On a hand-turned glass lifter this ring gives the frame its locked positions, at least every quarter turn. It is centred on the turning axis round a bearing housing of 100 mm diameter, lies against an 8 mm plate, and is held through it by M8 screws into the housing's flange on a 64 mm radius; a 15.95 mm plunger with a 1.5 mm tip chamfer enters its front on an 80 mm radius, to a depth of 11 mm, and pushes sideways with up to 2.45 kN. Other parts sweep past only 2 mm in front of that face, the halls are dry, and 300 rings are needed a year.

A flat ring is enough, laser-cut from 12 mm 42CrMo4 plate with a 101 mm bore and a 212 mm outside diameter. The laser's edge is good enough for the outline but not for the locking holes. These are drilled in one jig together with the screw holes, then the ring is zinc plated.

Eight holes give a lock every 45°, twice as often as asked. Each is 16.5 mm wide with a 1.5 mm chamfer, so the plunger finds its way in while the frame still moves. After both chamfers 8 mm of straight wall bears: 2,450 / (16 x 8) = 19 MPa. Outside each hole 17.7 mm of steel remains.

The eight M8 screws sit halfway between the holes. Their heads are countersunk flush, since anything standing 2 mm proud would be struck.

The model, in FreeCAD:

```python
"""Index ring."""

from math import cos, radians, sin

import FreeCAD as App
import Part
from FreeCAD import Vector

CLEAR = {3: 3.2, 4: 4.5, 5: 5.5, 6: 6.6, 8: 9, 10: 11, 16: 17}
RING_D, RING_BORE, RING_T = 212, 101, 12
INDEX_R, INDEX_D, INDEX_LEAD, INDEX_HOLES = 80, 16.5, 1.5, 8
RING_SCREW_R, RING_SINK_D = 64, 18.2  # flush screws
Z = Vector(0, 0, 1)


def polar(radius, angle):
    return Vector(radius * cos(radians(angle)), radius * sin(radians(angle)), 0)


INDEX_POINTS = [polar(INDEX_R, k * 360 / INDEX_HOLES) for k in range(INDEX_HOLES)]
RING_SCREWS = [polar(RING_SCREW_R, (k + 0.5) * 360 / INDEX_HOLES) for k in range(INDEX_HOLES)]


def holes(diameter, depth, way, *points):
    """Round holes that start at the points and run along way."""
    return [Part.makeCylinder(diameter / 2, depth, p, way) for p in points]


def sinks(diameter, size, way, *points):
    """Lead-in chamfers at the mouths of holes."""
    return [Part.makeCone(diameter / 2 + size, diameter / 2, size, p, way) for p in points]


part = Part.makeCylinder(RING_D / 2, RING_T)
part = part.cut(holes(RING_BORE, RING_T, Z, Vector(0, 0, 0)))
part = part.cut(holes(INDEX_D, RING_T, Z, *INDEX_POINTS))
part = part.cut(sinks(INDEX_D, INDEX_LEAD, Z, *INDEX_POINTS))
part = part.cut(holes(CLEAR[8], RING_T, Z, *RING_SCREWS))
part = part.cut(sinks(CLEAR[8], (RING_SINK_D - CLEAR[8]) / 2, Z, *RING_SCREWS))

result = part
Part.show(result)
```
